- Body of a ball transfer unit: it hangs in a deck hole and carries a load ball on loose small balls. Heights are from the deck surface, up positive.
- Deck: steel or aluminium plate, sharp-edged hole 46.04 mm; up to 26 mm of depth below the surface.
- Load ball: 30.16 mm, centre at -1.78 mm, turning about any axis.
- Small balls: 148 of 3.175 mm in one layer. They must roll under load, then return unloaded round the side.
- Cap: 39.8 mm across, underside at -1.2 mm, with a cylindrical side up to +6.3 mm and a 0.4 mm chamfer at its lower edge.
- Snap ring holding the cap: 1.6 mm round wire, seated at 20 mm centre radius and +2.8 mm. The cap's groove for it spans +1.9 to +3.75 mm.
- Loads: 3,340 N down on the ball; 500 N outward through the ring.
- Water and fine grit get in and must leave below. Sagging goods must ride up over the rim.
- 50,000 a year.

The small balls need a hard track and the body a tough wall, so this is one piece in 16MnCr5: turned, case-hardened, ground in the race, and zinc plated elsewhere.

- The race is a sphere of 18.26 mm radius, the load ball's radius plus one small ball. Past 45 degrees it runs out into a 37.6 mm gallery, where the gap of 3.72 mm frees the balls.
- The 1.6 mm drain is half a ball wide, so a ball cannot sink far into it. It flares to 5 mm below.
- The 50.8 mm flange bears on a flat land outside 48.6 mm, at 27 MPa. Its 0.8 mm root radius is sunk into a relief, to clear the hole's edge.
- The 40 mm bore ends in a step for the cap. Its ring groove is 0.8 mm deep, half the wire, so the ring cannot be forced inward.
- A bevel above the 2 mm upright edge leads goods up.

The part in build123d (millimetres):

```python
"""Housing. Z = 0 is its underside; the deck surface is at Z = 23.2."""

import math
from build123d import *

INCH = 25.4
HEIGHT = 36.5
BALL_D = 19 / 16 * INCH
SUPPORT_D = INCH / 8
BALL_Z = HEIGHT - BALL_D / 2
BODY_D = 45.1  # under the flange; drops into the usual 1-13/16 in (46.04) deck hole
BODY_TAPER = 1.3  # degrees a side
FOOT_CHAMFER = 3
WORKING_HEIGHT = 13.3  # from the deck to the top of the ball
FLANGE_D = 2 * INCH
FLANGE_H = 6.3
FLANGE_EDGE = 2.4
FLANGE_FILLET = 0.8
UNDERCUT = 0.15  # sinks that fillet into the flange, so that it only centres the unit in the deck hole
LAND_D = 48.6  # the flange bears flat from here outward
EDGE_FILLET = 0.3
RIM_D = 43.4
MOUTH_D = 40.8
LEAD_H = 1  # lead-in for the lock ring
BORE_D = 40
SEAT_Z = 22  # step that the cap stands on
SEAT_FILLET = 0.5
LOAD_ANGLE = 45  # the race carries up to here, then runs out on its tangent
GALLERY_D = 37.6  # the freed balls return here, four abreast on each side
GALLERY_FILLET = 12
DRAIN_D = 1.6  # half a support ball: in a wider hole one would lodge
SPOT_D = 3  # a flat round it, just below the balls' track
BLEND_D = 4.5  # from here the race rounds off onto the flat, so that no edge carries load
BLEND_R = 5
FLARE_D = 5  # the drain widens downward, so that dirt falls clear
FLARE_ANGLE = 90
FLANGE_Z = HEIGHT - WORKING_HEIGHT
RIM_Z = FLANGE_Z + FLANGE_H
FOOT_R = BODY_D / 2 - (FLANGE_Z - FOOT_CHAMFER) * math.tan(math.radians(BODY_TAPER))
RACE_R = BALL_D / 2 + SUPPORT_D
RACE_START = math.degrees(math.asin(BLEND_D / 2 / RACE_R))
WIRE_D = 1.6
RING_Z = 26
GROOVE_W = 1.85
BORE_GROOVE_D = BORE_D + WIRE_D  # half a wire deep: the ring cannot cam out, and the cap stays for life
CAP_LIFT = 0.2  # the grooves are staggered, and leave the wire just this to snap in
BORE_GROOVE_Z = RING_Z + (WIRE_D + CAP_LIFT) / 2 - GROOVE_W


def on_arc(centre, radius, angle):
    """The point (r, z) of an arc, so many degrees up from its lowest point."""
    return centre + Vector(0, -radius).rotate(Axis.Z, angle)


BALL_AT = Vector(0, BALL_Z)
BLEND_AT = on_arc(BALL_AT, RACE_R + BLEND_R, RACE_START)
SPOT_EDGE = Vector(SPOT_D / 2, BLEND_AT.Y + math.sqrt(BLEND_R**2 - (BLEND_AT.X - SPOT_D / 2) ** 2))


def corners(sketch, *points):
    return [sketch.vertices().sort_by_distance(point)[0] for point in points]


def track(inset=0):
    """Race, tangent run-out and gallery up to the cap's seat, or the line so far inside them."""
    wall_r = GALLERY_D / 2 - inset
    with BuildLine(mode=Mode.PRIVATE) as line:
        race = CenterArc(BALL_AT, RACE_R - inset, RACE_START - 90, LOAD_ANGLE - RACE_START)
        knee = PolarLine(race @ 1, wall_r - (race @ 1).X, LOAD_ANGLE, length_mode=LengthMode.HORIZONTAL) @ 1
        Line(knee, (wall_r, SEAT_Z))
        fillet(corners(line, knee), GALLERY_FILLET - inset)
    return Wire(line.edges().sort_by(Axis.Y))


root, land, under = (BODY_D / 2, FLANGE_Z + UNDERCUT), (LAND_D / 2, FLANGE_Z), (FLANGE_D / 2, FLANGE_Z)
edge, rim = (FLANGE_D / 2, FLANGE_Z + FLANGE_EDGE), (RIM_D / 2, RIM_Z)
race, seat = track(), (BORE_D / 2, SEAT_Z)
with BuildPart() as housing:
    with BuildSketch(Plane.XZ) as outside:
        Polygon((0, 0), (FOOT_R - FOOT_CHAMFER, 0), (FOOT_R, FOOT_CHAMFER), root, land, under, edge, rim, (0, RIM_Z), align=None)
        fillet(corners(outside, root), FLANGE_FILLET)
        fillet(corners(outside, under, edge, rim), EDGE_FILLET)
    revolve()
    # Drain's blend, race, gallery and the cap's seat
    with BuildSketch(Plane.XZ) as cavity:
        with BuildLine():
            RadiusArc(SPOT_EDGE, race @ 0, BLEND_R)
            add(race)
            Polyline(race @ 1, seat, (BORE_D / 2, RIM_Z - LEAD_H), (MOUTH_D / 2, RIM_Z), (0, RIM_Z), (0, SPOT_EDGE.Y), SPOT_EDGE)
        make_face()
        fillet(corners(cavity, seat), SEAT_FILLET)
    revolve(mode=Mode.SUBTRACT)
    # Groove for the lock ring
    with Locations((0, 0, BORE_GROOVE_Z + GROOVE_W / 2)):
        Cylinder(BORE_GROOVE_D / 2, GROOVE_W, mode=Mode.SUBTRACT)
    # Drain
    with Locations(Plane.YX):
        CounterSinkHole(DRAIN_D / 2, FLARE_D / 2, counter_sink_angle=FLARE_ANGLE)

result = housing.part
```
